This is the fixed core of a drone's rotor motor. It carries the wound stator and the shaft's bearings, and stands on the motor pod. Heights count up from the pod's face.
- The pod has a register 28.05 mm across and 1.8 mm deep, and four M4 countersunk screws from below on a 40 mm circle. Phase leads pass down through a 9 mm hole, 33 mm from the axis and 20 degrees from a screw.
- Stator: 52 mm bore, from 6.5 to 24.5 mm high, bonded on. Its coil ends reach down to 3.5 mm, outside 61 mm diameter.
- Two 10 x 22 x 6 bearings stand at -1.5 to 4.5 and 17 to 23 mm, with a loose spacer between their outer rings.
- The turning magnets lie outside 81 mm diameter, and the bell's underside is 26 mm up. Its nose, 13.6 mm across, reaches down to 23.9 mm.
- Loads: 117 N lift and 4.9 N m.
- Heat must reach the pod.
- Wet air; 1,600 a year.

Bearings, stator and register must share one axis, so I turn the part and cut the register and both bearing seats in one chucking. 6061-T6 is light and leads the windings' heat down to the pod.

A single straight bore of 21.98 mm takes both bearings from below. They stop at a lip with a 19 mm opening at the top.

The 28 mm spigot is 1.5 mm high, so it only centres. The motor seats on a 78 mm flange, which is 2.5 mm thick and stays 1 mm under the coils. A 55 mm shoulder sets the stator's height, and its seat is 51.96 mm across for the glue. Torque puts 4.9 / 0.026 = 188 N on some 2,900 mm² of bond, under 0.1 MPa.

Four M4 threads are 11 mm deep. Between them, four 10 mm holes from above take out weight and leave about 2.5 mm of wall to either seat.

The part in CadQuery (millimetres):

```python
"""Stator base. The pod's face is at z = 11."""

import math
import cadquery as cq

POD_TOP = 11
PHASE_HOLE = 9
PHASE_R = 33
PHASE_ANGLE = 65
BASE_D = 78
BASE_T = 2.5
SPIGOT_D = 28
SPIGOT_H = 1.5
FOOT_PCD = 40
STATOR_BORE = 52
STACK_FROM = 17.5
BEARING_D = 22
BEARING_W = 6
LIP_D = 19
HOUSING_D = BEARING_D - 0.018
BEARING_ZS = (POD_TOP - SPIGOT_H, 28)


def sin(angle):
    return math.sin(math.radians(angle))


def cos(angle):
    return math.cos(math.radians(angle))


def polar(r, angle, across=0):
    """A point r along a direction and some way to the left of it."""
    return r * cos(angle) - across * sin(angle), r * sin(angle) + across * cos(angle)


def turned(points):
    """A solid of revolution about z, from (diameter, z) rows."""
    return cq.Workplane("XZ").polyline([(d / 2, z) for d, z in points]).close().revolve(360, (0, 0, 0), (0, 1, 0))


FOOT_SCREWS = [polar(FOOT_PCD / 2, 45 + 90 * k) for k in range(4)]
PHASE_AT = polar(PHASE_R, PHASE_ANGLE)
BASE_TOP = BEARING_ZS[1] + BEARING_W + 1.5
BASE_HOLES = [polar(18.5, 90 * k) for k in range(4)]


def base_outside():
    flange = POD_TOP + BASE_T
    return [(SPIGOT_D - 0.6, BEARING_ZS[0]), (SPIGOT_D, BEARING_ZS[0] + 0.3), (SPIGOT_D, POD_TOP), (BASE_D, POD_TOP), (BASE_D, flange), (STATOR_BORE + 3, flange),
            (STATOR_BORE + 3, STACK_FROM), (STATOR_BORE - 0.04, STACK_FROM), (STATOR_BORE - 0.04, BASE_TOP - 0.5), (STATOR_BORE - 1.04, BASE_TOP)]


base = turned([*base_outside(), (LIP_D, BASE_TOP), (LIP_D, BEARING_ZS[1] + BEARING_W), (HOUSING_D, BEARING_ZS[1] + BEARING_W),
               (HOUSING_D, BEARING_ZS[0] + 0.3), (BEARING_D + 0.6, BEARING_ZS[0])])
pod_face = cq.Workplane("XY", origin=(0, 0, POD_TOP))
base = base.cut(pod_face.pushPoints(FOOT_SCREWS).circle(2).extrude(11))
base = base.cut(pod_face.workplane(offset=BASE_T).pushPoints(BASE_HOLES).circle(5).extrude(BASE_TOP))
base = base.cut(pod_face.pushPoints([PHASE_AT]).circle(PHASE_HOLE / 2).extrude(BASE_T))

result = base
```
